- Shields a hydraulic valve bank on a carriage from falling stone and spray.
- Datum: the bank's middle on its mounting plate. The bank is 440 tall, 210 wide and stands 150 off the plate. Its face has two M10 threads, 120 above and below the middle.
- Hoses come in from below, with room to bend beside the bank.
- A separate flat lid closes the upper end.
- Two tubes, 19 outside, 11 inside and 187 long, are welded behind the hood's front and stand on the bank's face round its threads. An M10 x 200 screw goes through each into the bank.
- Free width: 290 to one side, 340 to the other.
- The carriage can turn through 270°, but mostly works upright.
- Taken off for valve service by one person.
- 12 a year.

Three sides need cover, the lid closes the fourth, and the lower end must stay open for hoses. A U folded from one sheet does that with two bends and no corner seams.

I use 3.04 mm mild steel, laser-cut and bent with an inner radius of 6 mm. It takes knocks from small stones and can still be lifted off by hand.

The U is 500 mm wide, which leaves about 140 mm beside the bank on each side for hose bends. It is 535 mm tall, some 47 mm past the bank at both ends, and 340 mm deep. Two 11 mm holes in its front, 240 mm apart, line up with the bank's threads, so the mounting plate needs no holes for it.

When the carriage is turned over, the open end faces up and sludge can fall in. I accept that for short cuts.

The part in CadQuery (millimetres):

```python
"""Valve hood. The origin is the middle of the front's outer face, 340 in front of the mounting plate; z points back to the plate, y up."""

import math
import cadquery as cq

T3 = 3.04
CLEAR = {3: 3.4, 5: 5.5, 6: 6.6, 8: 9, 10: 11, 12: 13.5, 16: 17.5, 20: 22, 24: 25}


def grid(xs, ys):
    return [(x, y) for x in xs for y in ys]


HOOD_SCREWS = grid((-120, 120), (0,))
HOOD = (500, 535, 340)


def moved(points, x, y, angle=0.0):
    c, s = math.cos(math.radians(angle)), math.sin(math.radians(angle))
    return [(x + u * c - v * s, y + u * s + v * c) for u, v in points]


def bend_radius(thickness):
    return 2 * thickness


def channel(width, length, depth, radius):
    """A block on the XY plane with its two lower long edges rounded."""
    return (
        cq.Workplane("XY")
        .box(width, length, depth, centered=(True, True, False))
        .faces("<Z")
        .edges("|Y")
        .fillet(radius)
    )


inside = channel(HOOD[0] - 2 * T3, HOOD[1], HOOD[2] - T3, bend_radius(T3)).translate((0, 0, T3))

part = channel(*HOOD, bend_radius(T3) + T3).cut(inside)

screw_holes = (
    cq.Workplane("XY")
    .pushPoints(moved(HOOD_SCREWS, 0, 0, 90))
    .circle(CLEAR[10] / 2)
    .extrude(T3)
)

result = part.cut(screw_holes)
```
